Hidden in the thin metal head of a soap pump, this part links head, stem and spout, and turns the soap from upward to sideways. Zero is where the spout's axis meets the pump's. The metal shell is 26.58 mm inside, from a rim at -19.2 to a domed crown at 7.84. The spout, a 6 mm tube with a 4.6 mm bore, enters through a 6.15 mm hole in the shell's side to 4 mm from the axis. The stem's top is at -3.7, 9.3 mm across and widening downward by 0.6° a side, with a 0.2 mm ridge at -7.7. A 4 mm ball in it has its top at -5.7 and may lift 1.8 mm. At full stroke a fixed 23.3 mm flange rises to -5.2 inside the head, round a 12.8 mm cup with its floor at -11.7. Loads are 100 N on the dome, 50 N of pull, and 30 N on the spout 54 mm out. Build 300,000 a year.

So many seats in one place call for a moulding, and PP takes the soap, the press fits and the snap. The skirt is 0.2 mm tight in the shell and at least 23.7 mm inside, which clears the fixed flange.

The hand's 100 N comes through a thin dome, so crossed ribs 1 mm thick follow its inside and bear on it away from the middle, at about 5 MPa. The middle is flat, 0.6 mm under the crown, to leave room for the gate's scar.

The boss grips the stem over 7 mm, 0.2 mm tight, with a groove for the ridge. It ends at -10.7, 1 mm short of the cup's floor.

The spout's socket is 5.8 mm in bore, grips for 8.5 mm and has a shoulder at its root. A 4 mm port joins it to a 5.6 mm elbow, from whose roof a 1.8 mm pin hangs to stop the ball.

CAD program (FreeCAD, mm):

```python
"""Head insert. Origin: where the spout's axis meets the pump's."""

import FreeCAD as App
import Part
from FreeCAD import Vector
from math import atan2, cos, pi, radians, sin, sqrt, tan

SHEET = 0.46  # the head's metal shell
WALL, ROOT_R = 1.2, 0.4  # mouldings, and their inside corners
DRAFT = 0.6  # degrees, on moulded walls
PRESS = 0.2  # on the diameter of the press fits in PP
BEAD_RAMP = 2.2  # the lead-in of the snap, whose catch lies at 45 degrees
LEAD_IN = 0.3
HEAD_D, HEAD_H, HEAD_Z = 27.5, 27.5, 80.5
CROWN_R, KNUCKLE_R = 35, 5.5
SPOUT_D, SPOUT_Z = 6, 99.7
SPOUT_ROOT = 4
SPOUT_HOLE = 6.15  # closes on the spout once both are painted, so that the steel takes a knock
RIB_T = 1
SEAT_ANGLE = 35
LIFT = 1.8
OUTLET_BALL, OUTLET_THROAT, OUTLET_Z = 4, 2.8, 90.5
PISTON_Z = 51
PISTON_H = 10
STEM_D = 10
STEM_TOP = 96
STOP_T = 1.5
RIDGE, RIDGE_Z = 0.2, 92
SKIRT_H, SKIRT_BORE, BOSS_H, ELBOW_D, PORT_D, PIN_D = 19, 23.7, 7, 5.6, 4, 1.8
GATE_POST_D, GATE_ROOM = 2.2, 0.6  # the post that takes the gate, and the room for its vestige under the crown
STOP_Z = PISTON_Z + PISTON_H
BOSS_Z = STEM_TOP - BOSS_H
INSERT_D = HEAD_D - 2 * SHEET + PRESS
INSERT_TOP = HEAD_Z + HEAD_H - SHEET - GATE_ROOM - SPOUT_Z  # over the spout's axis


def drafted(d, length, draft=DRAFT):
    """The diameter that d reaches over a length of draft; a negative length narrows it."""
    return d + 2 * tan(radians(draft)) * length


def shank(z):
    """The stem's diameter at a height."""
    return drafted(STEM_D, STOP_Z + STOP_T - z)


def seat_z(throat, z, d):
    """The height at which a ball seat that starts at z is d across."""
    return z + (d - throat) / 2 / tan(radians(SEAT_ANGLE))


OUTLET_BALL_Z = seat_z(OUTLET_THROAT, OUTLET_Z, 0) + OUTLET_BALL / 2 / sin(radians(SEAT_ANGLE))


def turned(*rows):
    """Sketches a half section through (diameter, height) rows and revolves it about z."""
    points = [(0, rows[0][1]), *[(d / 2, z) for d, z in rows], (0, rows[-1][1])]
    outline = Part.makePolygon([Vector(x, 0, z) for x, z in points + points[:1]])
    return Part.Face(outline).revolve(Vector(0, 0, 0), Vector(0, 0, 1), 360)


def taper(d, start, end, way=-1):
    """Rows of a drafted round that is d across at its start, and narrows (or, with way 1, widens) to its end."""
    return (d, start), (drafted(d, way * abs(end - start)), end)


def rims(part, z):
    """The round edges at a height, from the innermost to the outermost."""
    edges = [e for e in part.Edges if isinstance(e.Curve, Part.Circle) and abs(e.Curve.Center.z - z) < 0.01]
    return sorted(edges, key=lambda e: e.Curve.Radius)


def dome(inset=0, swell=0):
    """The head's outer form, or the form that lies an inset within it."""
    r, h, crown = HEAD_D / 2 - inset + swell, HEAD_H - inset, CROWN_R - inset
    knuckle = KNUCKLE_R - inset
    x, rise = r - knuckle, sqrt((crown - knuckle) ** 2 - (r - knuckle) ** 2)  # knuckle's centre, from the crown's
    angle = atan2(rise, x)  # where the knuckle meets the crown

    def on_arc(cx, cz, radius, a):
        return Vector(cx + radius * cos(a), 0, cz + radius * sin(a))

    base, corner = Vector(0, 0, 0), Vector(r, 0, 0)
    shoulder = Vector(r, 0, h - crown + rise)
    joint = on_arc(0, h - crown, crown, angle)
    top = Vector(0, 0, h)
    outline = Part.Wire([
        Part.LineSegment(base, corner).toShape(),
        Part.LineSegment(corner, shoulder).toShape(),
        Part.Arc(shoulder, on_arc(x, h - crown + rise, knuckle, angle / 2), joint).toShape(),
        Part.Arc(joint, on_arc(0, h - crown, crown, (angle + pi / 2) / 2), top).toShape(),
        Part.LineSegment(top, base).toShape(),
    ])
    return Part.Face(outline).revolve(Vector(0, 0, 0), Vector(0, 0, 1), 360)


def bead(d, height, z, way):
    """Rows of a snap bead on a diameter, or of its groove: a sloping catch from z, and a lead-in above it (way 1) or below (-1)."""
    return (d, z), (d + 2 * height, z + way * height), (d - height, z + way * (height + BEAD_RAMP))


def spout_socket():
    """The room in the insert for the spout's root, with its lead-in, and the port from there to the elbow."""
    seat, mouth = SPOUT_D - PRESS, HEAD_D / 2 - WALL
    pin = turned((PORT_D, 0), (PORT_D, SPOUT_ROOT), (seat, SPOUT_ROOT), (seat, mouth), (SPOUT_HOLE, mouth + LEAD_IN), (SPOUT_HOLE, HEAD_D))
    return pin.rotated(Vector(0, 0, 0), Vector(0, 1, 0), -90)


deck, cap, foot, seat = WALL / 2, ELBOW_D / 2, BOSS_Z - SPOUT_Z, STEM_TOP - SPOUT_Z
socket = shank(BOSS_Z) - PRESS

# deck and skirt, with the deck's lead-in; they stand proud until the dome trims them
blank_d = INSERT_D + WALL
body = turned((INSERT_D - 2 * LEAD_IN, deck), (blank_d, deck - LEAD_IN - WALL / 2), (blank_d, -SKIRT_H))
body = body.cut(turned(*taper(SKIRT_BORE, -deck, -SKIRT_H, 1)))
body = body.makeChamfer(LEAD_IN, [rims(body, -SKIRT_H)[0]])
body = body.fuse(turned(*taper(socket + 2 * WALL, foot, 0, 1)))  # boss
body = body.makeFillet(ROOT_R, rims(body, -deck))
body = body.fuse(turned(*taper(ELBOW_D + 2 * WALL, 0, cap + WALL)))  # cap over the elbow
sleeve = Part.makeCylinder(SPOUT_D / 2 + WALL, HEAD_D / 2)
body = body.fuse(sleeve.rotated(Vector(0, 0, 0), Vector(0, 1, 0), -90))  # sleeve for the spout

# crossed ribs take the hand's push from the dome, and prop the sleeve against it
x, y = (INSERT_D - WALL) / 2, RIB_T / 2
x_top, y_top = drafted(INSERT_D - WALL, -INSERT_TOP) / 2, drafted(RIB_T, -INSERT_TOP) / 2
rib = Part.makeWedge(-x, 0, -y, -y_top, -x_top, x, INSERT_TOP, y, y_top, x_top)
rib = rib.rotated(Vector(0, 0, 0), Vector(1, 0, 0), 90)
body = body.fuse(rib).fuse(rib.rotated(Vector(0, 0, 0), Vector(0, 0, 1), 90))
body = body.fuse(turned(*taper(GATE_POST_D, cap, INSERT_TOP)))  # post where the ribs cross, which leads the melt down from the gate
body = body.removeSplitter()
room = dome(SHEET, PRESS / 2).rotated(Vector(0, 0, 0), Vector(0, 0, 1), 45)  # its seam falls between the ribs
body = body.common(room.translated(Vector(0, 0, HEAD_Z - SPOUT_Z)))

body = body.cut(turned(*taper(socket, foot, seat), *taper(ELBOW_D, seat, cap)))  # stem socket and elbow
body = body.makeChamfer(LEAD_IN, rims(body, foot))
body = body.cut(turned(*bead(shank(RIDGE_Z) - PRESS, RIDGE, RIDGE_Z - SPOUT_Z, 1)))  # snap groove
body = body.cut(spout_socket())
body = body.fuse(turned(*taper(PIN_D, cap, OUTLET_BALL_Z + OUTLET_BALL / 2 + LIFT - SPOUT_Z)))  # pin that stops the outlet ball

result = body
Part.show(result)
```
